- Nine of these, side by side, form the surface of a grill rack on which bread and dishes lie.
- Measured from the rack's middle, each rests on three supports with level tops: 5.2 mm round wires at x = ±199.4 and a 3.6 mm wire at x = 0. All are 304 stainless, and the piece is joined to each.
- The side supports' outer edges are at x = ±202. They slide along oven guides, and nothing may stand out beyond them.
- Worst load: 4.9 N midway between two supports, at 300 C, with 2 mm of sag at most.
- Hands and scrubbing cloths pass over the ends every day. Food touches the whole length.
- 45,000 are needed a year.

At 45,000 a year this should be the plainest piece possible: straight 304 wire, straightened from coil, cut and chamfered on one machine. Stainless suits the food and welds to its supports.

The diameter follows from the 199 mm span. A 2.8 mm wire sags 4.9 x 199³ / (48 x 179,000 x 3.02) = 1.5 mm at 300 C, while a 2 mm wire would sag 5.7 mm.

The length is 402 mm. Each end stops 1 mm inside the side support's outer edge, clear of the guides, yet reaches 1.6 mm past the support's crown, where the resistance weld forms. A 0.5 mm chamfer takes the sharp edge off both ends. The piece is the same either way round, so it can be dropped into the welding comb without sorting.

The model, in CadQuery:

```python
"""Cross wire. Carries the food."""

import cadquery as cq

WIRE_D = 2.8
WIRE_INSET = 1  # keeps the ends clear of the oven's guides
WIRE_CHAMFER = 0.5
FRAME_WIDTH = 404
WIRE_LENGTH = FRAME_WIDTH - 2 * WIRE_INSET

result = (
    cq.Workplane("YZ")
    .circle(WIRE_D / 2)
    .extrude(WIRE_LENGTH / 2, both=True)
    .faces("<X or >X")
    .edges()
    .chamfer(WIRE_CHAMFER)
)
```
